Please design the inner disc of a rover's wheel, together with the tread. The wheel is two discs side by side, 30 mm wide in all: this one takes the 10 mm next to the body, and a 20 mm partner will copy its outline.

- It sits on a plastic cup of 42 mm outside diameter, centred on the axle, and is fixed to the cup and to its partner.
- The rover of 0.7 kg lands on its two wheels at 6 m/s. Its mounts stand about 150 g. The body's nearest corner on the landing side is 39 mm from the axle.
- The packed wheel must stay under 130 mm in diameter.
- It then drives on dry sand and firm soil, with up to 0.5 N m per wheel, at 0 to 50 °C.

Ten a year, and no money for a mould.

The tyre is the rover's shock absorber, so I fill the whole space from cup to tread with closed-cell EVA foam, which takes up hardly any water and glues well. At 126 mm diameter, the rim can close by 63 − 39 = 24 mm before the body touches. From 6 m/s that is a mean of 76 g and, with a force that rises as the foam closes, a peak near 150 g.

A laser cuts tread and bore from 10 mm sheet in one set-up, so they are concentric and there is no tool to pay for.

The tread has 20 ribs, 8.4 mm wide at the rim, with grooves 3 mm deep to bite into sand. The grooves narrow from about 11 mm to 6.4 mm at the floor, so each rib is wider at its root and resists folding over. Radii of 2 mm at the floor keep tears from starting there.

The bore is 42.2 mm, which leaves 0.1 mm all round for glue.

The part in CadQuery (millimetres):

```python
"""Inner tyre."""

from math import asin, cos, pi, sin
import cadquery as cq

WHEEL_D = 126
INNER_TYRE_T = 10
RIBS = 20
RIB_W = 8.4
GROOVE_DEPTH, GROOVE_FLOOR, GROOVE_R = 3, 6.4, 2
CUP_D = 42
TYRE_BORE = CUP_D + 0.2             # room for the glue


def tyre_groove():
    r, floor = WHEEL_D / 2, WHEEL_D / 2 - GROOVE_DEPTH
    half = pi / RIBS - asin(RIB_W / 2 / r)
    lip = cq.Vector(r * cos(half), r * sin(half))
    foot = cq.Vector(floor, GROOVE_FLOOR / 2)
    out = lip + (lip - foot)
    return (
        cq.Workplane("XY")
        .polyline([(foot.x, -foot.y), (out.x, -out.y), (out.x, out.y), (foot.x, foot.y)])
        .close()
        .extrude(INNER_TYRE_T)
        .edges("|Z").edges("<X")
        .fillet(GROOVE_R)
    )


tyre = cq.Workplane("XY").circle(WHEEL_D / 2).circle(TYRE_BORE / 2).extrude(INNER_TYRE_T)

groove = tyre_groove()
for i in range(RIBS):
    tyre = tyre.cut(groove.rotate((0, 0, 0), (0, 0, 1), (i + 0.5) * 360 / RIBS))

result = tyre
```
